This part joins a delivery robot's right drive wheel and front caster, and rocks between them. Positions in mm: x outward from the robot's centre, y rearward from the axle, z from the floor.

- Hub motor: 50 flange against x=140, axle at z=82.5, four M6 on a 36 circle; peak torque 10 N m. Its 7 mm lead, and its brake's 3 mm lead 5.3 below that, leave inward through the flange's middle and must come away with the motor.
- Caster: 58 square plate, top at z=111, centred on (62,-168), M5 on a 45 square; trail 20.
- Pivot: M8 bolt at y=-88, z=96, through a 42.4 long sleeve centred on x=113.8. The sleeve's block is 40 square, with its top at z=106.
- Rubber stops, tops at z=49, at (137.5,40) and (137.5,-147), end the travel at 3.5 degrees nose up and 7 down.
- Loads at rest, with 30 kg on the trays: tyre 122 N and caster 148 N with the caster trailing rearward, 140 N and 130 N with it trailing inward.

2,000 a year.

One folded piece can hold all three interfaces: a back over the pivot block, a long outer web for the motor, and a short inner cheek for the bolt's other end. It is S235, 5 mm thick, laser cut, folded and zinc plated.

The caster hangs under a nose of the back. With the caster trailing inward, 130 N acts 63 mm from the nose's root, about 59 x 5 mm: 33 MPa at rest. That leaves room for shocks below the yield of 235. The web runs on beside the nose to stiffen it, and rounded corners part the nose from the cheek.

The web ends at z=57, 8 mm above the stops, which gives the asked angles at both ends.

The 8.1 mm pivot holes are reamed in line after folding, since folds alone would not align them. A 10 mm slot, open below, lets the motor's two leads slip out.

The part in CadQuery (millimetres):

```python
"""Right carrier. It is drawn as the left one, with x outward, then mirrored: in the result outward is -x. y and z are the brief's."""

import cadquery as cq

WHEEL_D = 165
TRACK = 360
MOTOR_PCD = 36
AXLE_Z, MOTOR_X = WHEEL_D / 2, TRACK / 2 - 40
CASTER_H = 111
CASTER_SCREWS = 45
FRONT_CASTER = (62, -168)
PIVOT_Y = -88
PIVOT_Z = 96
PIVOT_W = 40
BUSH_FLANGE = 1
END_FLOAT = 0.4
SLEEVE_L = PIVOT_W + 2 * BUSH_FLANGE + END_FLOAT
CARRIER_T, CARRIER_LOW, CARRIER_FRONT, CARRIER_REAR, CHEEK_LOW, CHEEK_L, PIVOT_HOLE, LEAD_SLOT = 5, 57, -185, 48, 80, 32, 8.1, 10
NECK_W, NECK_R, NOSE_R, WEB_BEVEL = 32, 10, 20, 30
CHEEK_X = MOTOR_X - 2 * CARRIER_T - SLEEVE_L
CLEAR = {3: 3.4, 4: 4.5, 5: 5.5, 6: 6.6}
CLINCH_M5 = 6.4


def make_left_carrier():
    """A back with a long web, which takes the motor's flange and meets the rubber stops, and a short cheek; the front caster is screwed under its nose.
    The web runs on beside the nose and carries it, and a rounded neck parts the nose from the cheek."""
    t, top, (x, y), pad = CARRIER_T, CASTER_H + CARRIER_T, FRONT_CASTER, 32
    flat, front, rear = CHEEK_X + 2 * t, PIVOT_Y - CHEEK_L / 2, PIVOT_Y + CHEEK_L / 2
    web, spine, neck = MOTOR_X - 2 * t, MOTOR_X - 28, MOTOR_X - NECK_W

    back = (
        cq.Workplane("XY", origin=(0, 0, CASTER_H))
        .polyline([(web, CARRIER_REAR), (spine, CARRIER_REAR), (spine, rear + 24), (flat + 3, rear + 6), (flat + 3, rear), (flat, front), (neck, front), (neck, y + pad),
                   (x - pad, y + pad), (x - pad, y - pad), (x + pad, y - pad), (web - 3, CARRIER_FRONT), (web, CARRIER_FRONT)])
        .close()
        .extrude(t)
    )
    back = back.edges("|Z").filter(lambda e: e.Center().x < x + pad + 1 or abs(e.Center().x - spine) < 0.01).fillet(6)
    for corner, radius in (((neck, front), NECK_R), ((neck, y + pad), NOSE_R)):
        back = back.edges("|Z").edges(cq.selectors.NearestToPointSelector((*corner, CASTER_H + t / 2))).fillet(radius)
    caster_holes = (
        cq.Workplane("XY", origin=(x, y, CASTER_H))
        .rarray(CASTER_SCREWS, CASTER_SCREWS, 2, 2)
        .circle(CLINCH_M5 / 2)
        .extrude(t)
    )
    back = back.cut(caster_holes)

    motor_web = (
        cq.Workplane("XZ", origin=(0, CARRIER_FRONT, 0))
        .moveTo(MOTOR_X, CARRIER_LOW)
        .lineTo(MOTOR_X, top - 2 * t)
        .tangentArcPoint((web, top), relative=False)
        .lineTo(web - 1, top)
        .lineTo(web - 1, CASTER_H)
        .lineTo(web, CASTER_H)
        .tangentArcPoint((MOTOR_X - t, top - 2 * t), relative=False)
        .lineTo(MOTOR_X - t, CARRIER_LOW)
        .close()
        .extrude(-(CARRIER_REAR - CARRIER_FRONT))
        .edges("|X").edges("<Z").edges("<Y")
        .chamfer(WEB_BEVEL)
    )

    cheek = (
        cq.Workplane("XZ", origin=(0, front, 0))
        .moveTo(flat + 4, top)
        .lineTo(flat, top)
        .tangentArcPoint((CHEEK_X, top - 2 * t), relative=False)
        .lineTo(CHEEK_X, CHEEK_LOW)
        .lineTo(CHEEK_X + t, CHEEK_LOW)
        .lineTo(CHEEK_X + t, top - 2 * t)
        .tangentArcPoint((flat, CASTER_H), relative=False)
        .lineTo(flat + 4, CASTER_H)
        .close()
        .extrude(-CHEEK_L)
    )

    carrier = back.union(motor_web).union(cheek)
    carrier = carrier.edges("|X").filter(lambda e: e.Center().z < PIVOT_Z).fillet(5)

    motor_face = cq.Plane(origin=(MOTOR_X, 0, AXLE_Z), xDir=(0, 1, 0), normal=(1, 0, 0))
    motor_holes = cq.Workplane(motor_face).polarArray(MOTOR_PCD / 2, 45, 360, 4).circle(CLEAR[6] / 2).extrude(-t)
    # the motor's two leads slip out through this slot
    lead_slot = cq.Workplane(motor_face).center(0, -20).slot2D(40 + LEAD_SLOT, LEAD_SLOT, 90).extrude(-t)
    # reamed in line
    pivot_hole = cq.Workplane("YZ", origin=(CHEEK_X, PIVOT_Y, PIVOT_Z)).circle(PIVOT_HOLE / 2).extrude(MOTOR_X - CHEEK_X)
    return carrier.cut(motor_holes).cut(lead_slot).cut(pivot_hole)


result = make_left_carrier().mirror("YZ")
```
